A water tank in a household appliance is filled through a round hole, and this part closes the hole so that the full tank can be carried and tipped. The hole goes through a 2.2 mm wall; it is 22 mm across at mid-wall and flares at 25 degrees to about 23 mm at both faces. The part hangs from a swinging arm with a 6 mm hole on the same axis; the arm is about 2.5 mm thick, and its underside is 6.7 mm above the wall's outer face when closed. The arm's pivot lies 26 mm to the side and 3 mm above that face, so the part comes in slightly tilted. It must also keep the arm closed by itself. Tipping puts up to 200 mm of cold, hard tap water on it. We need 300,000 a year.

The water pushes with only 380 mm² x 0.002 N/mm² = 0.76 N, so sealing and staying put matter more than strength. I choose silicone of about 50 Shore A: it follows the hole, forgives the tilted approach and stands hard water.

The plug has a 22.5 mm waist in the 22 mm throat, so it seals with 0.25 mm of squeeze all round. Below the waist a 23.2 mm bead snaps through the throat and holds the arm shut. The plug is hollow underneath, so the bead can fold inward as it passes. A 27 mm flange, 2 mm thick, stops it on the wall.

Above, a 6 mm neck buttons into the arm under a 7.6 mm head, which tapers to 4.4 mm so that it can be pushed through. The part is pressed in a mould parted at the flange; bead and head are small enough to strip off the steel.

The part in CadQuery (millimetres):

```python
"""Fill stopper."""

import cadquery as cq

WALL = 2.2
FILL_HOLE = 22
STOPPER_STEM, ARM_Z, ARM_T = 6, 6.7, 2.6  # ARM_Z is measured from the wall's outer face, at z = 0


def turned(*points):
    return cq.Workplane("XZ").polyline(points).close().revolve(360, (0, 0), (0, 1))


r, stem, top = FILL_HOLE / 2, STOPPER_STEM / 2, ARM_Z + ARM_T
# its waist seals in the fill hole, and its bead keeps the arm shut
stopper = turned((0, 0), (r - 1.7, 0), (r - 1.5, -4), (r - 0.8, -4), (r + 0.6, -2), (r + 0.25, -WALL / 2), (r + 0.6, 0), (r + 2.5, 0), (r + 2.4, 2),
                 (stem + 2, 2), (stem + 1.8, ARM_Z), (stem, ARM_Z), (stem, top), (stem + 0.8, top), (stem + 0.8, top + 1), (stem - 0.8, top + 3.5), (0, top + 3.5))

result = stopper
```
